Above the rear motors of a robot, two circuit boards, a router and a network module, 0.4 kg together, need a common carrier that lifts out in one piece. From its centre, x forward and y left, it stands on rubber mounts with M4 threads at (±87, ±121); the boards have M3 hole patterns of 70 × 110 mm about (48, 0) and 74 × 82 mm about (-46, -66), the router 62 × 76 mm about (-47, 66), and the module two M3 holes at (23, 94) and (67, 94). The bay's opening runs from x = -116 to 102, but above the tray the main switch's studs reach in to x = -100, with their cables ahead of them; motor flanges leave 274 mm across, the motor cans pass 10 mm below the mounts' top between x = -74 and -31, cables must come up near the middle, and a fall may load it with 200 N.

The tray must be stiff over the 242 mm between its mounts, yet light and thin above the motors. I take 1.5 mm 5052, laser cut, and bend a 10 mm lip down along the front and rear edges. The lips make the sheet about twenty times as stiff as a flat one, and they hang ahead of and behind the motor cans, not over them.

At 198 × 260 mm it passes the bay's opening, with 3 mm to spare in front and 1 mm at the main switch, and ends 7 mm short of the motor flanges on each side, so it lifts straight out once the battery is unplugged and the switch's cables are off.

The boards' eight holes are 4.2 mm, for pressed-in standoffs that keep the solder side off the metal. Router and module are screwed from below through 3.4 mm holes. A 20 mm hole at (-10, 0) takes a grommet for the cables. Once bent, the tray only needs its edges brushed; inside a closed body it goes without coating.

The part in build123d (millimetres):

```python
"""Electronics tray."""

from build123d import *

DOWN = (Align.CENTER, Align.CENTER, Align.MAX)
SIDES = (-1, 1)
CLEAR = {3: 3.4, 4: 4.5, 5: 5.5, 6: 6.6}  # ISO 273 medium clearance holes
CLINCH_HOLE = {3: 4.2, 4: 5.4}  # for self-clinching nuts and standoffs


def corners(long, wide, about=(0, 0)):
    return [(about[0] + i * long / 2, about[1] + j * wide / 2) for i in SIDES for j in SIDES]


def sunk(plane, points, depth=0):
    """Planes at points of a face, so deep under it."""
    return [plane.offset(-depth).shift_origin(plane.from_local_coords((*p, -depth))) for p in points]


THIN = 1.5  # sheet thickness
TRAY_L = 198
TRAY_W = 260
TRAY_LIP = 10
TRAY_MOUNTS = corners(174, 242)
TRAY_PATH = [(-TRAY_L / 2 + THIN, -TRAY_LIP), (-TRAY_L / 2 + THIN, 0), (TRAY_L / 2 - THIN, 0), (TRAY_L / 2 - THIN, -TRAY_LIP)]
GROMMET_AT, GROMMET_HOLE = (-10, 0), 20
CONTROLLER_AT, POWER_AT, ROUTER_AT, NETWORK_AT = (48, 0), (-46, -66), (-47, 66), (45, 94)
ROUTER_FEET, NETWORK_FEET = corners(62, 76), [(-22, 0), (22, 0)]
UNIT_SCREWS = [(x + u, y + v) for (x, y), feet in ((ROUTER_AT, ROUTER_FEET), (NETWORK_AT, NETWORK_FEET)) for u, v in feet]
PCB_MARGIN = 5
CONTROLLER_SIZE = (80, 120)
POWER_SIZE = (84, 92)


def board_holes(size, about=(0, 0)):
    return corners(size[0] - 2 * PCB_MARGIN, size[1] - 2 * PCB_MARGIN, about)


TRAY_STANDOFFS = board_holes(CONTROLLER_SIZE, CONTROLLER_AT) + board_holes(POWER_SIZE, POWER_AT)


def bent(path, thickness, radius):
    """Section of a bent sheet, in x and z."""
    ways = [(Vector(b) - Vector(a)).normalized() for a, b in zip(path, path[1:])]
    lefts = [Vector(-w.Y, w.X) for w in ways]
    back = [Vector(p) + (m + n) * (thickness / (1 + m.dot(n))) for p, m, n in zip(path, lefts[:1] + lefts, lefts + lefts[-1:])]
    with BuildSketch(Plane.XZ) as section:
        Polygon(*path, *[(p.X, p.Y) for p in reversed(back)], align=None)
        for k in range(1, len(path) - 1):
            outer, inner = (path[k], back[k]) if ways[k - 1].cross(ways[k]).Z > 0 else (back[k], path[k])
            fillet(section.vertices().sort_by_distance(outer)[0], radius + thickness)
            fillet(section.vertices().sort_by_distance(inner)[0], radius)
    return section.sketch


def holes(seats, diameter, depth):
    """Cuts plain holes down from each seat."""
    with Locations(*seats):
        Cylinder(diameter / 2, depth, align=DOWN, mode=Mode.SUBTRACT)


top = Plane.XY.offset(THIN)
with BuildPart() as tray:
    extrude(bent(TRAY_PATH, THIN, THIN), amount=TRAY_W / 2, both=True)
    holes(sunk(top, TRAY_MOUNTS), CLEAR[4], THIN)
    holes(sunk(top, TRAY_STANDOFFS), CLINCH_HOLE[3], THIN)
    holes(sunk(top, UNIT_SCREWS), CLEAR[3], THIN)
    holes(sunk(top, [GROMMET_AT]), GROMMET_HOLE, THIN)

result = tray.part
```
